A current path from a clutch coil's wire to a car plug. Two go in each connector, so 600,000 a year are needed.

- Wire: 0.6 mm copper, crossing the part at right angles, to be soldered. Its centre is the datum.
- Plastic is moulded round the part from 1.9 to 4.4 mm ahead of the wire and must hold it when the plug is pushed on or pulled off.
- The plug's contact takes a blade 2.3 mm wide and about 0.6 mm thick, reaching 11.9 mm ahead of the wire.
- The neighbouring part lies 5.2 mm to the side. The soldering well's wall is 2.2 mm from the centreline.
- 12 V, 3.5 A, continuous; up to 120 °C.

Brass C260 conducts well, solders easily and is stiff enough for a plug blade. The part is flat, so one stroke of a compound die blanks it from 0.61 mm strip.

The plug end is 2.3 mm wide with rounded corners that lead into the contact. At the other end the part widens to 3.2 mm and has a fork with a 0.7 mm slot: the wire drops in and stays put while it is soldered. That width leaves 0.6 mm to the well's wall.

The shoulder between the two widths sits inside the plastic, and so does a 1 mm hole that the plastic fills. Together they take the push and pull of the plug. The section at the hole is the smallest, (3.2 - 1) × 0.61 = 1.34 mm², which at 3.5 A carries 2.6 A/mm².

CAD program (CadQuery, mm):

```python
"""Terminal. The wire's centre is at x = 0, y = LEAD_Y, not at the origin; the plug end points to -Y."""

import cadquery as cq

BLADE_W = 2.3
BLADE_T = 0.61
BLADE_L = 11.5
LEAD_D = 0.6
LEAD_Y = 0.4
FORK_W = 3.2
ANCHOR = (0, -2.5, 1)  # x, y and diameter of a hole in the wide end that the plastic fills

slot = LEAD_D / 2 + 0.05

blade = (
    cq.Workplane("XY", origin=(0, -BLADE_L, 0))
    .box(BLADE_W, BLADE_L - 3.5, BLADE_T, centered=(True, False, False))
    .edges("|Z and <Y")
    .fillet(0.5)
)

fork = (
    cq.Workplane("XY", origin=(0, -3.5, 0))
    .box(FORK_W, LEAD_Y + 0.7 + 3.5, BLADE_T, centered=(True, False, False))
    .edges("|Z")
    .fillet(0.3)
)

lead_slot = (
    cq.Workplane("XY", origin=(0, LEAD_Y - slot, 0))
    .box(2 * slot, 2, BLADE_T, centered=(True, False, False))
    .edges("|Z and <Y")
    .fillet(0.3)
)

anchor = cq.Workplane("XY").center(*ANCHOR[:2]).circle(ANCHOR[2] / 2).extrude(BLADE_T)

result = blade.union(fork).cut(lead_slot).cut(anchor)
```
